- Front half of the round cover over a running robot's left shoulder.
- Datum: shoulder centre; x out, y back, z up.
- Inboard, the torso ends in a round boss, 92 mm across, at x = -61.6. The cover turns against it about the x axis.
- It is held on a metal arm whose front face lies at y = -35. Screws of 2.9 x 13 mm come from behind, through 6 mm of metal, at (x, z) = (-50, 8) and (-50, -8).
- Meets its rear half at y = 0, with 2.9 x 9.5 mm screws from behind at (-52, 27) and (-52, -27), through 2 mm floors.
- The arm's barrel, 74 mm across, fills y = -28 to 28 and turns about the y axis. The arm hangs from it, about 73 mm wide, and rolls from 10° inward to 120° outward.
- Knocks in falls; 30 a year.

Seen from the torso the cover must be round, since it turns against a round boss. So it starts as a 92 mm circle with a 0.6 mm gap, and flattens outward into a cheek that hides the metal arm.

A wide slot takes the barrel. Its sides lie at y = ±28.6, again 0.6 mm clear, and its inner edge at x = -38.5, 1.5 mm from the barrel. Below, that edge slants further inward, because the hanging arm comes that way when it rolls in by 10 degrees.

The piece is sintered PA12, 2 mm thick and painted; no mould would pay at this number.

No screw shows from the front. Two go through the metal arm into 9 mm posts. Their pilots are 7.7 mm deep, enough for the 7 mm of thread that gets through, and leave about 2 mm of skin in front. Two more draw the rear half against this one.

The part in FreeCAD (millimetres):

```python
"""Left cowl front."""

import math
import FreeCAD as App
import Part
from FreeCAD import Vector

WALL = 2
SEAM = 0.6
COWL_ROWS = [(-61, -46, 46, -46, 46, 2), (-35, -45, 45, -44, 44, 2.2), (-10, -44, 44, -40, 40, 2.8), (8, -43, 43, -36, 36, 3.2), (22, -40, 40, -29, 29, 3.4),
             (31, -36, 36, -17, 17, 3.4), (35, -31, 31, -5, 5, 3.4)]  # along x: x, y from, y to, z from, z to, fullness (2 an ellipse, 5 nearly square)
BARREL_HALF = 28
POST_D = 9
PILOT_D = 2.3
SMALL_LINK = 6
ARM_ROLL_FACE = -29
COWL_ANCHORS, COWL_JOINTS = [(-50, 8), (-50, -8)], [(-52, 27), (-52, -27)]
FAR = 600


def discs(d, spots, a, b):
    """Cylinders along y from a to b, at spots (x, z)."""
    return [Part.makeCylinder(d / 2, abs(b - a), Vector(x, min(a, b), z), Vector(0, 1, 0)) for x, z in spots]


def section(x, y0, y1, z0, z1, n):
    """A closed curve at x, with its own fullness."""
    spots = []
    for k in range(24):
        c, s = math.cos(math.radians(15 * k + 52.5)), math.sin(math.radians(15 * k + 52.5))
        r = (abs(c) ** n + abs(s) ** n) ** (-1 / n)
        spots.append(Vector(x, (y0 + y1) / 2 + (y1 - y0) / 2 * r * c, (z0 + z1) / 2 + (z1 - z0) / 2 * r * s))
    curve = Part.BSplineCurve()
    curve.interpolate(Points=spots, PeriodicFlag=True, Parameters=[float(k) for k in range(25)])
    return Part.Wire([curve.toShape()])


def even(rows, count=18):
    """Rows at even steps, on curves that pass through the given ones and never overshoot them."""
    steps = [math.hypot(b[0] - a[0], max(abs(v - u) for u, v in zip(a[1:5], b[1:5]))) for a, b in zip(rows, rows[1:])]
    rates = [[(v - u) / h for u, v in zip(a, b)] for a, b, h in zip(rows, rows[1:], steps)]
    slopes = [rates[0], *([2 * p * q / (p + q) if p * q > 0 else 0 for p, q in zip(a, b)] for a, b in zip(rates, rates[1:])), rates[-1]]
    for i in range(count):
        s, k = i * sum(steps) / (count - 1), 0
        while k < len(steps) - 1 and s > steps[k]:
            s, k = s - steps[k], k + 1
        t, h = s / steps[k], steps[k]
        yield [(1 + 2 * t) * (1 - t) ** 2 * a + t * (1 - t) ** 2 * h * p + t * t * (3 - 2 * t) * b + t * t * (t - 1) * h * q
               for a, b, p, q in zip(rows[k], rows[k + 1], slopes[k], slopes[k + 1])]


def body(rows, wall=0):
    """A smooth solid through rows. With a wall, the room inside it, which runs out at the first end and is shut at the last."""
    rows = list(even(rows))
    if wall:
        near = [(rows[max(k - 1, 0)], rows[min(k + 1, len(rows) - 1)]) for k in range(len(rows))]
        rows = [[r[0], *(r[i] + (1 if i % 2 else -1) * wall * min(math.hypot(1, (b[i] - a[i]) / (b[0] - a[0])), 3) for i in range(1, 5)), r[5]]
                for r, (a, b) in zip(rows, near)]
        rows[0][0] -= 0.3
        share = min(wall / abs(rows[-2][0] - rows[-1][0]), 0.5)
        rows[-1] = [u + (v - u) * share for u, v in zip(rows[-1], rows[-2])]
    return Part.makeLoft([section(*r) for r in rows], True, False, False, 8)


def cowl_slot():
    half = BARREL_HALF + SEAM
    corners = [(-14, 60), (-38.5, 17), (-38.5, -3), (-50, -60), (60, -60), (60, 60), (-14, 60)]
    slot = Part.Face(Part.makePolygon([Vector(x, -half, z) for x, z in corners])).extrude(Vector(0, 2 * half, 0))
    bends = [e for e in slot.Edges if abs(e.CenterOfMass.x + 38.5) < 0.01 and e.Length > 50]
    return slot.makeFillet(38, bends)


def hollow(outer, room, posts):
    """A body less its room, in which screw posts are left standing."""
    return outer.cut(room.cut(posts))


def pilots(spots, face, way, depth=8.5):
    return discs(PILOT_D, spots, face, face + way * depth)


def main(part):
    """A shell without the offcuts of its openings."""
    return max(part.Solids, key=lambda solid: solid.Volume)


def cowl_shell():
    posts = discs(POST_D, COWL_JOINTS, -FAR, FAR) + discs(POST_D, COWL_ANCHORS, -FAR, ARM_ROLL_FACE - SMALL_LINK)
    return hollow(body(COWL_ROWS), body(COWL_ROWS, WALL), posts).cut(cowl_slot())


def make_left_cowl_front():
    part = cowl_shell().common(Part.makeBox(2 * FAR, FAR, 2 * FAR, Vector(-FAR, -FAR, -FAR)))
    part = part.cut(pilots(COWL_JOINTS, 0, -1) + pilots(COWL_ANCHORS, ARM_ROLL_FACE - SMALL_LINK, -1, 7.7))
    return main(part)


result = make_left_cowl_front()
Part.show(result)
```
